Air cylinder of a toy dart launcher, 200,000 a year. Datum: the drum's axis, its back at z 0, muzzle forward, y up.

The piston runs on y 19: 17.3 mm across with an 18.5 mm soft ring, its front at z −7.4 when forward, stroke 27 mm, driven by 15 N of spring. Air goes to the drum's top bore at y 24.8 through a foam washer, 8 × 12 × 3 mm, to be squeezed to 2. You also carry the drum's fixed spindle, 4 mm steel with a 3 mm square end, which stops at z −15, and at y −10 a 3.8 mm spring, seated at z −12.25, with a 4 mm ball that indexes the drum.

The case holds you between its front wall (z −3.4 to −5.2) and a rib at z −40.6. A hand on the launcher can bend the spindle with 1.7 N m. The shop can ream in a jig.

Nozzle, spindle and indexing ball must agree with the drum's bores, so one ABS moulding carries all three.

The bore is 17.7 mm at the front and widens to 18.3 at the open end. This draft lets the core out, and the ring stays a little larger than the bore over the whole stroke, sealing tightest at the front. The nozzle is 12 mm across with a 5.2 mm hole and ends at z −2, which squeezes the washer by a third.

Below hangs a lug, 8 mm wide, that passes through the case's front wall. The spindle's seat is about 12.5 mm long, so 1.7 N m becomes a couple of 1,700 / 8.3 = 205 N, some 8 MPa on average over each half. It is moulded square and then reamed round, which gives a true press fit; the last bit stays square and keeps the spindle from turning. A web ties lug and barrel together, and a slot between spindle and ball thins the lug.

The model, in CadQuery:

```python
"""Cylinder. Air cylinder with its nozzle, and the lug for spindle and detent."""

import cadquery as cq

WALL = 1.8  # of shells and cases
DRAFT = 1.0
BORE_CIRCLE = 24.8
TAIL_FRONT = -3.4
PISTON_Z = 19
CYLINDER_D = 18
CYLINDER_END = -40.5
PISTON_FRONT = -7.4
DETENT_Z, DETENT_SEAT, SPINDLE, NOSE_Y = -10, -12.25, 4, 85


def post(at, d, z0, z1, draft=DRAFT):
    """A round post or hole, d across at z0, that tapers toward z1."""
    return cq.Workplane("XY", origin=(*at, z0)).circle(d / 2).extrude(z1 - z0, taper=draft)


def slab(outline, z0, z1, draft=DRAFT):
    """A drafted extrusion: the outline lies at z0 and tapers toward z1."""
    return cq.Workplane("XY", origin=(0, 0, z0)).placeSketch(outline).extrude(z1 - z0, taper=draft)


def rect(x0, y0, x1, y1, radius=0):
    outline = cq.Sketch().push([((x0 + x1) / 2, (y0 + y1) / 2)]).rect(x1 - x0, y1 - y0).reset()
    return outline.vertices().fillet(radius).reset() if radius else outline


def lug_outline():
    """The cylinder's lug, which holds the spindle and the detent; x across, y up."""
    return rect(-4, DETENT_Z - 4, 4, 4, 3.9)


NOZZLE_SEAL = (8, 12)  # a foam washer 3 thick is squeezed by a third
NOZZLE_FACE = -2
SPINDLE_PRESS, SPINDLE_LONG, SQUARE, SQUARE_CORNER, SQUARE_LONG = SPINDLE - 0.03, 100, 3, 0.6, 3
CYLINDER_SEAT = (-0.3, NOSE_Y - SPINDLE_LONG)


def square(by, z0, z1):
    half = SQUARE / 2 + by
    return slab(rect(-half, -half, half, half, SQUARE_CORNER + by), z0, z1, 0)


def seat_end(floor):
    """Where the round part of a spindle's seat ends."""
    return floor + SQUARE_LONG - 0.8


def spindle_seat(mouth, floor):
    """Cored square, then reamed round to just above its floor."""
    end, r = seat_end(floor), SPINDLE_PRESS / 2
    socket = (
        cq.Workplane("XZ")
        .polyline([(0, mouth + 0.3), (r + 0.3, mouth + 0.3), (r + 0.3, mouth), (r, mouth - 0.4), (r, end), (0, end)])
        .close()
        .revolve(360, (0, 0, 0), (0, 1, 0))
    )
    return socket.union(square(0.01, end, floor))


front, axis, nozzle = TAIL_FRONT - WALL - 0.3, (0, PISTON_Z), (0, BORE_CIRCLE)

cylinder = (
    post(axis, CYLINDER_D + 3.7, front, CYLINDER_END, 0.6)
    .union(post(nozzle, NOZZLE_SEAL[1], front, NOZZLE_FACE))
    .union(slab(lug_outline(), front, -0.3))
    .union(slab(lug_outline(), front, -17))
    .union(slab(rect(-1.6, 3, 1.6, 9.4), front, -17))
    .cut(post(axis, CYLINDER_D - 0.3, PISTON_FRONT + 0.1, CYLINDER_END - 0.1, -0.55))
    .cut(post(nozzle, 5.2, PISTON_FRONT - 1, 0))
    .cut(spindle_seat(*CYLINDER_SEAT))
    .cut(post((0, DETENT_Z), 4.1, DETENT_SEAT, 0, -0.6))
    .cut(slab(rect(-2.4, -6.2, 2.4, -3.8), -18, -2))
)

result = cylinder
```
